- Hangs a magnetic guide sensor under a cart's deck, close to the floor, and closes the sensor's open-topped case.
- Datum: floor, at the cart's middle; x right, y rear, z up.
- Deck underside at z 113.5, with four M3 screws from above at x ±18, y -118 and -85. Only their heads can be reached.
- Case: 108 x 31 mm, middle at y -146.5, top edge at z 34.5, screwed from above at x ±49.5.
- Front panel at y -166.
- Motors' cans end at x ±56, between y -135 and -99 and z 27 and 63. Their rear bearings and solder tags reach on to x ±50, between y -123 and -111.
- It mustn't disturb the field of the strip on the floor. Loads are only the sensor's small weight and shaking.
- 300 a year, dry, indoors.

Steel this close to the strip would bend its field, so I use 5052-H32 aluminium, 2 mm thick, which folds well.

Two bends make a Z. The top flange takes the four deck screws in clinch nuts, since nobody can hold loose nuts there. The upright leg stands at y -130, just behind the case. The foot runs forward over the case and serves as its lid, which saves a part.

The foot is 108 mm wide like the case. That leaves 2 mm to the motors' cans on each side, so the leg can't be wider there. The rear bearings and solder tags stay at least 5 mm behind the leg. From z 45 to 95 it tapers to 64 mm, enough for the screws. The broad lower end keeps the row of sensing elements from twisting.

It is laser-cut and anodised black.

CAD program (build123d, mm):

```python
"""Sensor bracket. A Z under the four flush screws; its wide foot is the sensor's lid. Origin: the cart's."""

from build123d import *

DEPTH = 335
SKIRT = 98
DECK = 115  # above the floor
SHEET = 1.5  # deck
PLATE = 2  # sensor bracket; also the inner radius of its bends
UNDER = DECK - SHEET
CLEAR = {3: 3.4, 4: 4.5, 6: 6.6}  # clearance holes
CLINCH = {3: (4.2, 6.3, 1.5), 4: (5.4, 7.9, 2)}  # self-clinching nuts: hole, body, height
FLUSH_Y = 101.5
FLUSH_HOLES = (36, 33)
SENSOR_Y, SENSOR_Z = -146.5, DECK - SKIRT
CASE = (108, 31, 17.5)
CASE_SCREWS = 99
CASE_TOP = SENSOR_Z + CASE[2]
HANGER_W, HANGER_Y, HANGER_BACK, HANGER_FLARE = 64, -130, -77, (45, 95)
SIDES = (-1, 1)


def grid(size, x=0, y=0):
    return [(x + i * size[0] / 2, y + j * size[1] / 2) for i in SIDES for j in SIDES]


FLUSH_SCREWS = grid(FLUSH_HOLES, 0, -FLUSH_Y)
LID_SCREWS = [(s * CASE_SCREWS / 2, 0) for s in SIDES]


def folded(corners, t):
    """Section of a bent sheet, by the corners of its middle line."""
    with BuildSketch() as section:
        with BuildLine():
            FilletPolyline(*corners, radius=1.5 * t)
        trace(line_width=t)
    return section.sketch


top, leg, low, tip = UNDER - PLATE / 2, HANGER_Y + PLATE / 2, CASE_TOP + PLATE / 2, SENSOR_Y - CASE[1] / 2
half = [(CASE[0] / 2, 0), (CASE[0] / 2, HANGER_FLARE[0]), (HANGER_W / 2, HANGER_FLARE[1]), (HANGER_W / 2, DECK)]
with BuildPart() as bracket:
    extrude(Plane.YZ * folded([(HANGER_BACK, top), (leg, top), (leg, low), (tip, low)], PLATE), amount=CASE[0] / 2, both=True)
    with BuildSketch(Plane.XZ):
        Polygon(*half, *[(-x, z) for x, z in half[::-1]], align=None)
    extrude(amount=DEPTH / 2, mode=Mode.INTERSECT)
    with Locations(*[(x, y, UNDER) for x, y in FLUSH_SCREWS]):
        Hole(CLINCH[3][0] / 2, PLATE)
    with Locations(*[(x, SENSOR_Y, CASE_TOP) for x, _ in LID_SCREWS]):
        Hole(CLEAR[3] / 2, PLATE)

result = bracket.part
```
